The coils of a linear motor are bonded into the underside of an aluminium housing, 200 mm long, 58 mm wide and 12 mm thick. This part carries cooling water through the housing's back.

- Heat: up to 92 W, spread over the middle 180 mm of the length.
- Water: 1 l/min at 22 °C and 3 bar.
- Depth free for it from the back: 5 mm.
- Both connections are at the same end. They are push-in connectors for 4 mm tube, 11.6 mm in diameter, and take in 12.5 mm of tube.
- A motor lead in a 7 mm grommet leaves the same end between them.
- No joint inside the housing, since a leak would reach the coils.
- Quantity: 80 a year.

One length of tube bent into a hairpin has no joint in the housing and brings both ends out together. I use 316 stainless, 4 mm outside with a 0.5 mm wall, bonded into a groove in the back.

The legs are 28 mm apart. That leaves 16.4 mm between the connectors, so the grommet passes easily. The 14 mm bend radius is 3.5 times the tube's diameter, which bends without trouble. The bend ends 8 mm short of the housing's far end. The tails stand out 14 mm, enough for the connectors' 12.5 mm. A push-in connector's teeth don't bite into hard stainless steel, so on a smooth tail only the seal's friction would hold it against the water's push of 3.8 N, and a tug on the hose could pull it off. Each tail therefore has a groove for the teeth, 0.2 mm deep and 1 mm wide, cut round it before bending; the 0.3 mm of wall left there sees only 1.5 N/mm² at 3 bar. The groove starts 7 mm from the end, which is my assumption: before the tube is made, `GROOVE_AT` must be set to the distance that the connector's maker gives for the teeth.

In the 3 mm bore, 1 l/min flows at 2.4 m/s. It carries 70 W for each kelvin, so 92 W warms it by 1.3 K.

The part in build123d (millimetres):

```python
"""Y cooling tube."""

from collections import namedtuple
from build123d import *

Motor = namedtuple("Motor", "axis stroke coils slider preloads nozzles spine buffer inlet")
Y_MOTOR = Motor("Y", stroke=100, coils=9, slider=90, preloads=1, nozzles=5, spine=(110, 43), buffer=(28.5, 18), inlet=0)
COIL_PITCH = 20
WATER_D = 4
WATER_WALL = 0.5
WATER_R = 14
WATER_TAIL = 14
GROOVE_AT = 7  # from the tube's end; to be set to the connector maker's figure
GROOVE_W = 1
GROOVE_DEPTH = 0.2
X = Vector(1, 0, 0)


def housing_length(motor):
    return (motor.coils + 1) * COIL_PITCH


def hairpin(tail, centre, radius):
    """A water tube: out along x from the tail, round the centre and back."""
    with BuildLine(mode=Mode.PRIVATE) as path:
        Line((tail, -radius), (centre, -radius))
        CenterArc((centre, 0), radius, -90, 180)
        Line((centre, radius), (tail, radius))
    with BuildSketch(Plane((tail, -radius, 0), z_dir=X), mode=Mode.PRIVATE) as section:
        Circle(WATER_D / 2)
        Circle(WATER_D / 2 - WATER_WALL, mode=Mode.SUBTRACT)
    sweep(section.sketch, path.wire())


def water_run(motor):
    """Where a motor's cooling tube ends, where its bend's centre lies, and the bend's radius."""
    return -housing_length(motor) / 2 - WATER_TAIL, housing_length(motor) / 2 - WATER_R - 10, WATER_R


def tooth_grooves(tail, radius):
    """Round both tails, for the teeth of the push-in connectors."""
    for y in (-radius, radius):
        with BuildSketch(Plane((tail + GROOVE_AT, y, 0), z_dir=X), mode=Mode.PRIVATE) as ring:
            Circle(WATER_D / 2 + 1)
            Circle(WATER_D / 2 - GROOVE_DEPTH, mode=Mode.SUBTRACT)
        extrude(ring.sketch, GROOVE_W, dir=X, mode=Mode.SUBTRACT)


def cooling_tube(tail, centre, radius):
    with BuildPart() as tube:
        hairpin(tail, centre, radius)
        tooth_grooves(tail, radius)
    return tube.part


result = cooling_tube(*water_run(Y_MOTOR))
```
